A soldering iron's heater controller hangs on the left column of a bench machine. This piece is the half of its housing that carries the weight: floor, roof and the side at the column. A second half closes front, outer side and back, and must come off for service. Together they measure 112 wide, 180 deep and 273 mm high, and weigh about 4 kg complete.

Datum: middle of the lower front edge, x toward the column.
- Column: four M5 bolts come through it at y 85 and 145, z 143 and 242. Nobody can reach inside to hold anything.
- Transformer, 1.55 kg: one M5 bolt from below at x 6, y 75.
- Other half: 2.9 mm tapping screws through floor and roof at x -48, y 30 and 150; through its front at x 48, z 171 and 262; through its back at x 48, z 40 and 233.

There is 230 V inside, so the case needs an earth point. We build 400 a year.

With mains voltage and a heavy transformer inside, I want an earthed steel shell. It is DC01, 1.2 mm thick, laser-cut, bent and powder-coated.

The section is a U lying on its side: floor, column side and roof in one strip, so the transformer's weight reaches the column through a bend and not through a screwed joint. The side also has a 14 mm lip at front and back. The lips stand 1.2 mm inside the outline, so the other half's sheets lie over them, flush with the edges of floor and roof. They have 2.3 mm pilot holes for the tapping screws. Floor and roof have clearance holes, since there the screws bite into the other half.

The column's bolts screw into four self-clinching M5 nuts, pressed into 6.4 mm holes. They can't turn, so the case is hung up closed.

The bends stop 6 mm short of each corner, where two would otherwise meet. A self-clinching M4 stud in the roof takes the earth lead. Powder insulates, so nuts and stud are pressed in before coating. Their threads are masked, and so is a 12 mm circle round the stud on the roof's inner face, where the earth terminal needs bare steel.

The part in CadQuery (millimetres):

```python
"""Heater case. Top, bottom and the side that is bolted to the column."""

import cadquery as cq

CLEARANCE = {2.9: 3.4, 3: 3.4, 4: 4.5, 4.2: 4.6, 5: 5.5, 6: 6.6, 8: 9}
CLINCH = {3: (4.2, 6.3, 1.5), 5: (6.4, 8.7, 2)}  # self-clinching nuts: shank, body, height
STUD_D = 4

BASE_HALF = 315
COLUMN_W = 28
COLUMN_ROWS = (420, 480)
CASE_HALF, CASE_H, CASE_T, CASE_LIP = 56, 273, 1.2, 14
CASE_L = 180
HEATER_AT = (-BASE_HALF - COLUMN_W - CASE_HALF, 335, 222)
CASE_STUD = (28, 117)
TRANSFORMER_AT = (6, 75)
HEATER_BOLTS = [(y - HEATER_AT[1], z - HEATER_AT[2]) for y in COLUMN_ROWS for z in (365, 464)]
CASE_SCREWS = [(8 - CASE_HALF, y) for y in (30, 150)]
CASE_REAR_SCREWS = [(CASE_HALF - 8, z) for z in (40, 233)]
CASE_FRONT_SCREWS = [(CASE_HALF - 8, z) for z in (171, 262)]


def block(xs, ys, zs):
    size = (xs[1] - xs[0], ys[1] - ys[0], zs[1] - zs[0])
    return cq.Workplane("XY", origin=(xs[0], ys[0], zs[0])).box(*size, centered=False)


t, x, inset = CASE_T, CASE_HALF, 5 * CASE_T

# top, bottom and side
part = (
    block((-x, x), (inset, CASE_L - inset), (0, CASE_H))
    .edges("|Y and >X").fillet(2 * t)
    .faces("<X or <Y or >Y").shell(-t)
)

# side with its front and rear lips
lips = (
    block((x - CASE_LIP, x), (t, CASE_L - t), (inset, CASE_H - inset))
    .edges("|Z and >X").fillet(2 * t)
    .faces("<X or <Z or >Z").shell(-t)
)
part = part.union(lips)

# full length of the bottom and the top
for zs in ((0, t), (CASE_H - t, CASE_H)):
    part = part.union(block((-x, x - inset), (0, CASE_L), zs))

# holes in the bottom and the top
bottom = cq.Workplane("XY")
top = cq.Workplane("XY", origin=(0, 0, CASE_H))
part = (
    part
    .cut(bottom.pushPoints(CASE_SCREWS).circle(CLEARANCE[2.9] / 2).extrude(CASE_H))
    .cut(bottom.center(*TRANSFORMER_AT).circle(CLEARANCE[5] / 2).extrude(t))
    .cut(top.center(*CASE_STUD).circle(STUD_D / 2).extrude(-t))
)

# screw holes in the lips
front = cq.Workplane("XZ")
rear = cq.Workplane("XZ", origin=(0, CASE_L, 0))
part = (
    part
    .cut(rear.pushPoints(CASE_REAR_SCREWS).circle(2.3 / 2).extrude(4))
    .cut(front.pushPoints(CASE_FRONT_SCREWS).circle(2.3 / 2).extrude(-4))
)

# self-clinching nuts for the bolts through the column
side = cq.Workplane("YZ", origin=(x, 0, 0))
part = part.cut(side.pushPoints(HEATER_BOLTS).circle(CLINCH[5][0] / 2).extrude(-t))

result = part
```
